This part is the fixed frame of a small outer-rotor motor. It holds the bearings, wound core and driver board. Z runs from its seam with the rear cover toward the output; sizes are in mm.

- Two 15 × 21 × 4 bearings, rear faces at z 3.3 and 12. A 98 N pull toward the output reaches the rear outer ring (19.4 to 21). A wave washer, 0.6 high when fitted, pushes the front one forward.
- Core: bore 24 with a flat at x 11.5, z 8.4 to 16.8, 0.68 N m.
- Cover: 46.1 across, four pilots on a 44.0 circle reaching z 0.5, M2.5 screws on a 38 circle at 45 degrees to x, ending at z 4.
- Board face at z −2.8: M2 screws at (±8.2, ±11.5), support at (15.7, 0).
- Pin strip 2 × 16 × 1.5 at x −18.2, z 0.5 to 2, eight tails at 2.0 pitch leading forward.
- Turning parts: 23 across up to z 1.8, 20 up to z 2.8; rotor rim from z 5.3.
- 10 W of winding heat. 3,000 a year.

The bearings and the core must share one axis, so both bearing seats and the core's seat are turned in one chucking from 6061-T6 bar, which also carries the heat out. Posts, pockets and threads are milled.

A rib of 19.6 mm bore stands between the seats. Its rear face takes the pull from the outer ring, and its front face stops at z 11.4 to leave 0.6 mm for the washer. The rear seat is 20.99 mm, a light press; the front is 21.02 mm, so the washer can move that ring. The tube is 23.96 mm outside for a glued core, and its thinnest wall, behind the flat, is 0.97 mm. A small groove at the shoulder lets the core sit square.

The flange's rim is 4.8 mm thick, which keeps 0.5 mm from the rotor. A 1.8 mm hollow behind the winding gives its wires room and stays clear of the M2.5 threads. The board's posts are part of the piece, 4.4 mm thick. A 23.8 mm recess clears the turning parts.

The part in CadQuery (millimetres):

```python
"""Stator base."""

import math

import cadquery as cq

BODY_D = 46.1
WALL = 1.0
INSIDE_D = BODY_D - 2 * WALL
SEAM_EDGE = 0.1
LEAD_IN = 0.3
GLUE_GAP = 0.04  # on the diameter of a glued seat
M2 = (2.0, 0.4)
M2_5 = (2.5, 0.45)
MOUTH = 0.3  # a tapped hole's countersink is this much wider than its thread
HOLE_COUNT, HOLE_START = 4, 45
SCREW_PCD = 38.0
BOSS_W = 4.8
PILOT_L = 0.5
FLANGE_L = 4.8
POST_X, POST_Y, POST_D, POST_H = 8.2, 11.5, 4.4, 2.8  # the board screws' heads also stop an overlong M3 screw in the threads by which the rear cover is mounted, 2 short of the board
REST_X, REST_D = 15.7, 3.0  # bears the board under the power socket
COLLAR_ROOM_D, COLLAR_ROOM_L = 23.8, 3.0
REAR_SEAT_Z, FRONT_SEAT_Z, RIB_D = 3.3, 12.0, 19.6
GROOVE_W, GROOVE_DEPTH = 0.5, 0.15  # relief at the core's shoulder
SHOULDER_D, SHOULDER_Z = 26.0, 8.4
TUBE_D, TUBE_FLAT = 24.0, 11.5
PLUG_PLAY, PLUG_CORNER, PLUG_HOLE_D = 0.2, 0.75, 1.4  # pocket of the motor's plug, and the holes for its tails
RELIEF_D, RELIEF_L, RELIEF_FILLET = 43.0, 1.8, 1.6  # hollow behind the winding
BEARING_D = 21.0
BEARING_W = 4.0
BEARING_PRESS, BEARING_SLIP = 0.01, 0.02
REAR_SEAT_D, FRONT_SEAT_D = BEARING_D - BEARING_PRESS, BEARING_D + BEARING_SLIP
WAVE_GAP = 0.6
RIB_END_Z = FRONT_SEAT_Z - WAVE_GAP
SHEET_T, SHEETS = 0.35, 24
CORE_L = SHEETS * SHEET_T
BORE_EDGE = 0.2
STRIP_X = -18.2
STRIP_PITCH = 2.0
STRIP_W = 2.0
STRIP_NETS = ["U", "U", "HEAT_COIL", "V", "V", "GND", "W", "W"]  # two pins a phase, and the thermistor's two
STRIP_L = len(STRIP_NETS) * STRIP_PITCH
PLUG_H = 1.5
POSTS = [(i * POST_X, j * POST_Y) for i, j in ((1, 1), (-1, 1), (-1, -1), (1, -1))]
STRIP_YS = [(STRIP_L - STRIP_PITCH) / 2 - k * STRIP_PITCH for k in range(len(STRIP_NETS))]
STRIP_PINS = [(STRIP_X, y) for y in STRIP_YS]


def half_section(*corners):
    """A turned piece's section from (diameter, z) corners; a third number chamfers that corner."""
    points = [cq.Vector(c[0] / 2, c[1]) for c in corners]
    outline = []
    for i, (point, corner) in enumerate(zip(points, corners)):
        if len(corner) == 3:
            for neighbour in (points[i - 1], points[(i + 1) % len(points)]):
                outline.append(point + (neighbour - point).normalized() * corner[2])
        else:
            outline.append(point)
    return cq.Workplane("XZ").polyline([(p.x, p.y) for p in outline]).close()


def boss_outline(from_r, width):
    """Four round-nosed fingers that reach in from the rim, on the lines of the screws."""
    return (
        cq.Workplane("XY")
        .polarArray((from_r + BODY_D / 2) / 2, HOLE_START, 360, HOLE_COUNT)
        .slot2D(BODY_D / 2 - from_r + width, width)
    )


def room(d, nose_pcd, corner, depth):
    """A round hollow between four bosses whose noses are centred on nose_pcd."""
    return (
        cq.Workplane("XY")
        .circle(d / 2)
        .extrude(depth)
        .cut(boss_outline(nose_pcd / 2, BOSS_W).extrude(depth))
        .edges("|Z")
        .filter(lambda e: abs(math.hypot(e.Center().x, e.Center().y) - d / 2) < 0.01 and abs(e.Center().y) > BOSS_W)
        .fillet(corner)
    )


def from_below(z):
    """A workplane at height z that faces down."""
    return cq.Workplane(cq.Plane(origin=(0, 0, z), xDir=(1, 0, 0), normal=(0, 0, -1)))


tube_end, tube_d = SHOULDER_Z + CORE_L, TUBE_D - GLUE_GAP
rib_z, groove_d = REAR_SEAT_Z + BEARING_W, tube_d - 2 * GROOVE_DEPTH
base = half_section(
    (COLLAR_ROOM_D, PILOT_L), (INSIDE_D, PILOT_L), (INSIDE_D, 0, BORE_EDGE), (BODY_D, 0, SEAM_EDGE),
    (BODY_D, FLANGE_L, SEAM_EDGE), (SHOULDER_D, FLANGE_L), (SHOULDER_D, SHOULDER_Z),
    (groove_d, SHOULDER_Z), (groove_d, SHOULDER_Z + GROOVE_W), (tube_d, SHOULDER_Z + GROOVE_W),
    (tube_d, tube_end, LEAD_IN), (FRONT_SEAT_D, tube_end, LEAD_IN), (FRONT_SEAT_D, RIB_END_Z), (RIB_D, RIB_END_Z),
    (RIB_D, rib_z), (REAR_SEAT_D, rib_z), (REAR_SEAT_D, COLLAR_ROOM_L, LEAD_IN), (COLLAR_ROOM_D, COLLAR_ROOM_L),
).revolve(360, (0, 0, 0), (0, 1, 0))

# Flat that clocks the core
base = base.cut(
    cq.Workplane("XY", origin=(TUBE_FLAT - GLUE_GAP / 2, 0, SHOULDER_Z))
    .box(TUBE_D, TUBE_D, CORE_L, centered=(False, True, False))
)

# Hollow behind the winding, clear of the screws' threads
relief = room(RELIEF_D, SCREW_PCD, RELIEF_FILLET, RELIEF_L).cut(
    cq.Workplane("XY").circle(SHOULDER_D / 2).extrude(RELIEF_L)
)
base = base.cut(relief.translate((0, 0, FLANGE_L - RELIEF_L)))

# Posts for the board, and the rest under its tongue
posts = cq.Workplane("XY", origin=(0, 0, -POST_H)).pushPoints(POSTS).circle(POST_D / 2).extrude(POST_H + PILOT_L)
rest = cq.Workplane("XY", origin=(REST_X, 0, -POST_H)).circle(REST_D / 2).extrude(POST_H + PILOT_L)
base = base.union(posts).union(rest)
base = (
    base.copyWorkplane(from_below(-POST_H))
    .pushPoints(POSTS)
    .cskHole(M2[0], M2[0] + MOUTH, 90, depth=POST_H + FLANGE_L)
)
base = (
    base.copyWorkplane(from_below(PILOT_L))
    .polarArray(SCREW_PCD / 2, HOLE_START, 360, HOLE_COUNT)
    .cskHole(M2_5[0], M2_5[0] + MOUTH, 90, depth=FLANGE_L)
)

# Pocket for the motor's plug, whose tails reach through to the winding
pocket_w, pocket_l = STRIP_W + PLUG_PLAY, STRIP_L + PLUG_PLAY
pocket = (
    cq.Workplane("XY", origin=(STRIP_X, 0, PILOT_L))
    .rect(pocket_w, pocket_l)
    .extrude(PLUG_H)
    .edges("|Z")
    .fillet(PLUG_CORNER)
)
base = (
    base.cut(pocket)
    .edges(cq.selectors.BoxSelector(
        (STRIP_X - pocket_w / 2 - 0.1, -pocket_l / 2 - 0.1, PILOT_L - 0.1),
        (STRIP_X + pocket_w / 2 + 0.1, pocket_l / 2 + 0.1, PILOT_L + 0.1),
        boundingbox=True,
    ))
    .chamfer(LEAD_IN)
)
base = base.cut(cq.Workplane("XY").pushPoints(STRIP_PINS).circle(PLUG_HOLE_D / 2).extrude(FLANGE_L))

result = base
```
